- Joins a robot's upper arm tube to the housing at each of its ends.
- Datum: the housing's face and the tube's axis; angles from the locating pin, anticlockwise as seen from the tube.
- Housing: 68 mm bore; eight M4 threads, 8.2 mm deep, on an 88 mm circle from 22.5°; a 4 mm pin on the same circle, standing 4 mm proud.
- Tube: aluminium, 80 mm outside, ends bored to 70 mm for 41 mm. A 5 mm hole, 20 mm from its end and at 270°, is there for an M4 screw that earths the tube.
- Up to four cables of 5 mm pass through.
- Load: 243 N m of bending in a crash.
- The two housings must end up parallel and in line.
- 600 a year, two per arm.

The tube must keep its straightness, so heat is out: a long spigot is bonded into it with epoxy. The spigot is 69.7 mm in the 70 mm bore, which leaves a 0.15 mm glue line, and 40 mm long. Bending then shears the epoxy at 243,000 / (π × 35² × 40) = 1.6 N/mm². The thin line lets a jig set both faces true while it cures.

The piece is turned from 6061-T6. Its disc is 102 mm across and 9 mm thick. On the 88 mm circle, the M4 heads clear the tube's wall by 0.5 mm. The most loaded screw sees 4 × 243 / (8 × 0.088) = 1.4 kN, well below its preload of about 4 kN.

A 3 mm pilot centres the flange in the housing. The bore is 56 mm, which passes the cables easily and leaves about 7 mm of spigot wall for the M4 earth thread.

The model, in build123d:

```python
"""Upper flange."""

import math
from collections import namedtuple
from build123d import *

UPPER_ARM = 480  # from the shoulder's axis to the elbow's
CLEARANCE = {2: 2.4, 3: 3.4, 4: 4.5, 5: 5.5, 6: 6.6, 8: 9, 10: 11}  # ISO 273, medium
PLAY = 0.04
SLIP = 0.02
LEAD = 0.5  # lead-in chamfer
DOWEL_LENGTH, DOWEL_SET = 10, 6  # whole length, and the part that is pressed in
DOWEL_MATE = DOWEL_LENGTH - DOWEL_SET + 1
Holes = namedtuple("Holes", "size pcd count start depth", defaults=(0,))  # a circle of holes; depth of thread or reaming
Tee = namedtuple("Tee", "d front rear branch height thread")  # front, rear and height are measured from where the axes cross
ARM_ROOT = Tee(120, 60, 51, 100, 63, 104)
ELBOW = Tee(102, 95, 71, 96, 64, 95)
Arm = namedtuple("Arm", "d wall flange t lap socket screws dowel earth_at length")  # socket: the tube's ends are bored to it
UPPER = Arm(80, 6, 102, 9, 40, 70, Holes(4, 88, 8, 22.5, 8.2), Holes(4, 88, 1, 0), 270, UPPER_ARM - ARM_ROOT.height - ELBOW.height - 18)
FLANGE_PILOT, SPIGOT_WALL, BOND = 3, 7, 0.3  # BOND: epoxy line, on the diameter
TOP = (Align.CENTER, Align.CENTER, Align.MAX)
FLIP = Rot(180, 0, 0)


def polar(r, angle, z=0):
    return Vector(r * math.cos(math.radians(angle)), r * math.sin(math.radians(angle)), z)


def angles(holes):
    return [holes.start + 360 * k / holes.count for k in range(holes.count)]


def on_top(holes, z):
    """The holes' mouths on a face that looks up."""
    return [Pos(polar(holes.pcd / 2, a, z)) for a in angles(holes)]


def below(holes, z):
    return [place * FLIP for place in on_top(holes, z)]


def outward(r, angle, z):
    return Plane(polar(r, angle, z), x_dir=(0, 0, 1), z_dir=polar(1, angle)).location


def chamfered(section):
    """A half section (r, z), whose points with a third number are chamfered by so much."""
    points = []
    for before, (r, z, *size), after in zip([section[-1], *section], section, [*section[1:], section[0]]):
        for other in (before, after) if size else ():
            share = size[0] / math.dist((r, z), other[:2])
            points.append((r + (other[0] - r) * share, z + (other[1] - z) * share))
        if not size:
            points.append((r, z))
    return points


def turn(section, mode=Mode.ADD, plane=Plane.XY):
    """Revolves a half section about the plane's z."""
    with BuildSketch(Plane(plane.origin, x_dir=plane.x_dir, z_dir=-plane.y_dir), mode=Mode.PRIVATE) as sketch:
        with BuildLine():
            Polyline(chamfered(section), close=True)
        make_face()
    revolve(sketch.sketch, axis=Axis(plane.origin, plane.z_dir), mode=mode)


def drill(places, d, depth):
    with Locations(*places):
        Cylinder(d / 2, depth, align=TOP, mode=Mode.SUBTRACT)


def earth_thread(arm):
    return outward(arm.socket / 2, arm.earth_at, arm.t + arm.lap / 2)


def flange_section(arm):
    pilot, spigot, bore = arm.d / 2 - arm.wall - PLAY / 2, (arm.socket - BOND) / 2, arm.socket / 2 - SPIGOT_WALL
    return [(bore, -FLANGE_PILOT, 1), (pilot, -FLANGE_PILOT, LEAD), (pilot, 0), (arm.flange / 2, 0, LEAD), (arm.flange / 2, arm.t, LEAD), (spigot, arm.t),
            (spigot, arm.t + arm.lap, 1), (bore, arm.t + arm.lap, 1)]


arm = UPPER

with BuildPart() as flange:
    turn(flange_section(arm))
    drill(below(arm.screws, 0), CLEARANCE[arm.screws.size], arm.t)
    drill(below(arm.dowel, 0), arm.dowel.size + SLIP, DOWEL_MATE)
    drill([earth_thread(arm)], 4, SPIGOT_WALL + 1)

result = flange.part
```
